The front shell of a cleaning robot of up to 275 kg touches obstacles first and moves back 20 mm to trip switches. Datum: the floor under the drive axle; x right, y forward, z up.

- A flat backing plate, x = ±105 and z = 66 to 172, has its front face at y = 702. Four rods behind it have M4 threads at x = ±92, z = 74 and 164.
- The chassis plate's front edge is at y = 676, its underside at z = 203.6.
- Side skirts end at y = 502, with outer faces at x = ±293.
- Springs push the shell out with 28 N, rising to 64 N. Rubber stops behind the backing plate take harder blows.
- A touch on a corner must work too.
- The robot climbs 6 % ramps.
- Scuffs and wet floors; 1,500 a year.

The shell must be light, tough and nearly 600 mm wide. Thermoformed ABS, 3 mm thick, gives that from one inexpensive mould, which suits 1,500 a year. It is trimmed square, then drilled.

It is a U-shaped band, open above, below and behind. The front is flat over x = ±105, to lie on the backing plate, and runs into the sides with large round corners that slide along obstacles. The sides stand at x = ±296, just outside the skirts, and end at y = 524: after 20 mm of travel 2 mm remain.

Its front is at y = 705. Fully pushed in, the front is at y = 685, still 9 mm ahead of the chassis plate. It reaches from z = 60, for the ramps, to 3 mm under the chassis plate. A sloped crease near the top stiffens the long edge.

Four 5 mm holes take the M4 screws with some play.

CAD program (build123d, mm):

```python
"""Bumper."""

from functools import cache
from math import atan, tan
from build123d import *

HEAVY = 6.35
WALL = 3
CREASE_R = 13
APRON_R0 = 286
APRON_Z0 = 195
BASE_TOP = 210  # top of the chassis plate
BASE_Z = BASE_TOP - HEAVY
BUMPER_Y = 705
BUMPER_HALF = 105
BUMPER_Z0 = 60
BUMPER_Z1 = BASE_Z - 3
BUMPER_BACK_Y = 524
BUMPER_R, BUMPER_CREASE_Z = 296, 178
SIDES = (-1, 1)


def at(point, z=(0, 0, 1), x=None):
    """A place with its z axis along z."""
    z = Vector(z).normalized()
    x = Vector(x if x is not None else (0, 1, 0) if abs(z.X) > 0.9 else (1, 0, 0))
    return Plane(Vector(point), x - z * x.dot(z), z).location


def body_plan(radius, front, corner):
    """Round behind the axle, straight sides, two front corners."""
    with BuildSketch() as plan:
        with BuildLine():
            ThreePointArc((-radius, 0), (0, -radius), (radius, 0))
            FilletPolyline((radius, 0), (radius, front), (-radius, front), (-radius, 0), radius=corner)
        make_face()
    return plan.sketch


def forward(points, y):
    return [at((x, y, z), (0, 1, 0)) for x, z in points]


def pairs(*points):
    return [(s * x, y) for x, y in points for s in SIDES]


BUMPER_X, BUMPER_ZS = 92, (74, 164)  # the switches lie between the rods, so that a push at any height or corner reaches them
BUMPER_MOUNTS = pairs(*[(BUMPER_X, z) for z in BUMPER_ZS])
BUMPER_SCREWS = forward(BUMPER_MOUNTS, BUMPER_Y)


def flare_rows(z, radius, inset):
    """Height and radius of the two creases of a slope that leads from radius, at z, up and in to APRON_R0 at APRON_Z0."""
    drop = inset * tan(atan((radius - APRON_R0) / (APRON_Z0 - z)) / 2)
    return (z - drop, radius - inset), (APRON_Z0 - drop, APRON_R0 - inset)


def creases(part):
    """The edges at which a cover's skin bends by 15 to 45 degrees."""
    normals = {}
    for face in part.faces():
        for edge in face.edges():
            normals.setdefault(edge, []).append(face.normal_at(edge @ 0.5))
    return [edge for edge, pair in normals.items() if 15 < pair[0].get_angle(pair[-1]) < 45]


@cache
def bumper_form(inset=0):
    with BuildPart() as form:
        for z, radius in ((BUMPER_Z0 - 30 - inset, BUMPER_R - inset), *flare_rows(BUMPER_CREASE_Z, BUMPER_R, inset), (BASE_TOP + 35 + inset, APRON_R0 - inset)):
            with BuildSketch(Plane.XY.offset(z)):
                add(body_plan(radius, BUMPER_Y - BUMPER_R + radius, radius - BUMPER_HALF))
        loft(ruled=True)
        fillet(creases(form.part), CREASE_R - inset)
    return form.part


with BuildPart() as bumper:
    add(bumper_form())
    add(bumper_form(WALL), mode=Mode.SUBTRACT)
    with Locations((0, BUMPER_BACK_Y, BUMPER_Z0)):
        Box(700, 300, BUMPER_Z1 - BUMPER_Z0, align=(Align.CENTER, Align.MIN, Align.MIN), mode=Mode.INTERSECT)
    with Locations(*BUMPER_SCREWS):
        Cylinder(2.5, 4 * WALL, mode=Mode.SUBTRACT)

result = bumper.part
```
